- End plate of a router spindle: closes its air cylinder and takes the connections. 300 a year.
- Datum: shaft axis; (x, z) with x toward the slide, z up, angles from x.
- Cylinder in front: section 168×172, 6 bar over Ø116; M5 screws on Ø150 at 25, 69, 133, 160, 200, 241, 291, 340°; Ø5 pins at x 75, z −75.
- G1/4 fittings at (−50, 0), (0, 75), (−75, 0), (−60.7, ±44.1); all but the first meet Ø10 O-rings in front.
- Rod Ø13.9 slides through on the axis, airtight.
- Behind, M3: cap, seven on Ø57, every 45° from 90°; terminal box at (38, 5), (80, 5), (38, 82), (80, 82), (80, −47), (80, −82), (−23, −47), (−23, −82); terminal block at (51, 19), (67, 19).
- M4 earth at (73, 72); motor leads at (57.5, 55.6).
- Encoder receptacle, Ø19, at (−36, 72), M2.5 on a 19.8 mm square.
- Wood dust.

Air pushes this plate back with 0.6 × π/4 × 116² = 6.3 kN, and five fittings and the encoder receptacle sit in it. It is milled from aluminium 6061-T6 to the cylinder's section and black anodised, with the earth pad, threads and joint face left bare.

The ports set the 18 mm thickness. Each is drilled 15 mm deep for 12.5 mm of G1/4 thread, and only a 6 mm passage goes through the last 3 mm. An 11.8 mm hole right through would leave the Ø10 joint O-rings no face to seal on.

The cap's M3 threads lie over the pressurised area. Their holes are blind, 10.5 mm deep, and leave 7.5 mm of metal, so no air escapes along a screw.

The rod runs in a reamed Ø14 bore with an O-ring groove, which parts the cylinder from the cap. The M5 heads sink into 6 mm counterbores, clear of what is mounted behind. A recess, Ø23 and 1.2 mm deep, takes the encoder receptacle's O-ring.

CAD program (CadQuery, mm):

```python
"""Rear plate."""

from math import cos, radians, sin
import cadquery as cq

PITCH = {2.5: 0.45, 3: 0.5, 4: 0.7, 5: 0.8, 6: 1, 8: 1.25, 10: 1.5}
G14_D = 13.16  # ISO 228 G1/4: major diameter


def tapped(d, depth):
    """Core diameter, thread diameter, thread depth and core depth, as cboreHole takes them."""
    return round(d - PITCH[d], 1), d, depth, depth + 3 * PITCH[d]


def polar(r, *angles):
    return [(r * cos(radians(a)), r * sin(radians(a))) for a in angles]


def square(side, x=0, z=0):
    return [(x + i * side / 2, z + k * side / 2) for i in (-1, 1) for k in (-1, 1)]


WIDTH, HEIGHT, CORNER = 168, 172, 8
SIDE, TOP = WIDTH / 2, HEIGHT / 2
SECTION = [(SIDE, -TOP), (SIDE, TOP), (CORNER - SIDE, TOP), (-SIDE, TOP - CORNER), (-SIDE, CORNER - TOP), (CORNER - SIDE, -TOP)]
PLATE_L = 18
SERVICE_R = 75  # tie screws and passages lie on one circle
TIES = polar(SERVICE_R, 69, 133, 160, 200, 241) + polar(SERVICE_R, 291, 340, 25)
RELEASE_PORT = (-50, 0)
RETURN_PORT, WATER_OUT, SEAL_AIR, WATER_IN = polar(SERVICE_R, 90, 144, 180, 216)
PASSAGES = [WATER_OUT, SEAL_AIR, WATER_IN]
PASSAGE_D = 6
DOWELS = polar(SERVICE_R, 0, 270)  # a diamond pin and a round one
LEAD_ANGLE, LEAD_R, LEAD_D = 44, 80, 22  # way of the motor leads
LEAD_WAY = polar(LEAD_R, LEAD_ANGLE)
M23_AT = (-36, 72)
FLANGE_HOLES = 19.8
M23_SEAT = (23, 1.2)
BOX_WALL = 4
BOX_LEFT, NECK_LEFT, NECK_RIGHT, NECK_TOP, NECK_FOOT = -27, 34, 59, 1, -43
ROOM_X = [BOX_LEFT + BOX_WALL, NECK_LEFT + BOX_WALL, NECK_RIGHT - BOX_WALL, SIDE - BOX_WALL]
ROOM_Z = [BOX_WALL - TOP, NECK_FOOT - BOX_WALL, NECK_TOP + BOX_WALL, TOP - BOX_WALL]
BOX_ROOM = [(ROOM_X[i], ROOM_Z[k], r) for i, k, r in [(3, 3, 9), (1, 3, 9), (1, 1, 8), (0, 1, 9), (0, 0, 9), (3, 0, 9), (3, 1, 9), (2, 1, 8), (2, 2, 8), (3, 2, 9)]]
BOX_BOSS = (ROOM_X[1], ROOM_Z[2])
BOX_SCREWS = [BOX_BOSS] + [(x, z) for x, z, r in BOX_ROOM if r == 9]
RECEPTACLE_BORE = 20
TERMINAL_AT = (59, 19)
TERMINAL_PITCH = 8
EARTH_AT = (73, 72)
TERMINAL_SCREWS = [(TERMINAL_AT[0] + k * TERMINAL_PITCH, TERMINAL_AT[1]) for k in (-1, 1)]
CAP_FLAT_ANGLE = 45
CAP_SCREWS = polar(28.5, *(CAP_FLAT_ANGLE + 45 * k for k in range(1, 8)))
STEM_D = 14
GROOVE_Y, GROOVE_WIDTH, GROOVE_ROOT = 8, 2.8, 17.3
PORTS = [RELEASE_PORT, RETURN_PORT] + PASSAGES


def rear_face(y=0):
    """A plane across the axis that is drawn on in x and z; it looks to the rear."""
    return cq.Workplane("XZ", origin=(0, y, 0))


plate = rear_face().polyline(SECTION).close().extrude(-PLATE_L)

# holes from the rear
plate = (
    plate
    .pushPoints(TIES).cboreHole(5.5, 10, 6)
    .pushPoints(PORTS).hole(PASSAGE_D)
    .pushPoints(PORTS).cboreHole(11.8, G14_D, 12.5, 15)
    .pushPoints([M23_AT]).cboreHole(RECEPTACLE_BORE, *M23_SEAT)
    .pushPoints(LEAD_WAY).hole(LEAD_D)
    .pushPoints([(0, 0)]).hole(STEM_D)
    .pushPoints(square(FLANGE_HOLES, *M23_AT)).cboreHole(*tapped(2.5, 7))
    .pushPoints(CAP_SCREWS + BOX_SCREWS + TERMINAL_SCREWS).cboreHole(*tapped(3, 9))
    .pushPoints([EARTH_AT]).cboreHole(*tapped(4, 10))
)

# dowel holes from the front
plate = plate.cut(rear_face(PLATE_L).pushPoints(DOWELS).circle(5 / 2).extrude(6.5))

# stem groove
plate = plate.cut(rear_face(GROOVE_Y).circle(GROOVE_ROOT / 2).extrude(-GROOVE_WIDTH))

result = plate
```
